Loads hang under a drone by a ring on a sliding pin. Drawing the pin back drops the load. This is that pin.

All distances run along its axis from the middle of the load's gap:
- Gap: 10 mm wide, between two lugs.
- Lugs: from 5 to 15 mm on the drive side and from 5 to 11 mm on the far side, each with a PTFE-lined bush of 6 mm bore.
- Drive: a link pushes and pulls on a 4 mm shoulder screw with M3 thread, set square to the pin. The screw sits 24.8 mm from the middle when shut, and its shoulder rests 2 mm off the pin's axis. Stroke: 17 mm.
- Load: 49 N across the gap, three times that in a jolt.
- It must never stick, in rain and dust.
- 200 a year.

It has to slide under load after weeks in the wet, so I take stainless 303 bar, saw it to length and grind it to 5.96 mm, which leaves 0.04 mm in the bushes. A jolt of 147 N in the middle of the 10 mm gap bends it with about 18 MPa.

The stroke sets the length. Shut, the tip must stand in the far bush but not poke out; open, it must leave the gap. From the link's screw it reaches 35 mm forward: 10.2 mm past the middle when shut, and 1.8 mm behind the gap's edge when drawn. A 1 mm chamfer finds the far bush again.

The tail ends 4 mm behind the screw. There a flat, 2 mm off the axis, seats the shoulder and leaves 5 mm of metal for the M3 thread. The flat is 9 mm long and stops nearly 5 mm short of the drive-side bush when shut.

CAD program (CadQuery, mm):

```python
"""Release pin. z runs from the axis of the link's screw toward the tip; when shut, the middle of the load's gap is at z = 24.8."""

import cadquery as cq

RUNNING = 0.02
BOLT = 6
BOLT_LENGTH = 35
BOLT_TAIL = 4
BOLT_FLAT = 2

BOLT_R = BOLT / 2 - RUNNING
BOLT_PROFILE = [(0, -BOLT_TAIL), (BOLT_R - 0.3, -BOLT_TAIL), (BOLT_R, 0.3 - BOLT_TAIL), (BOLT_R, BOLT_LENGTH - 1), (BOLT_R - 1, BOLT_LENGTH), (0, BOLT_LENGTH)]

flat = (
    cq.Workplane("XY")
    .box(BOLT - BOLT_FLAT, BOLT, 2 * BOLT_TAIL + 1, centered=(False, True, False))
    .translate((-BOLT, 0, -BOLT_TAIL))
)
hole = cq.Workplane("YZ").circle(3 / 2).extrude(BOLT, both=True)

pin = (
    cq.Workplane("XZ")
    .polyline(BOLT_PROFILE)
    .close()
    .revolve(360, (0, 0, 0), (0, 1, 0))
    .cut(flat)
    .cut(hole)
)

result = pin
```
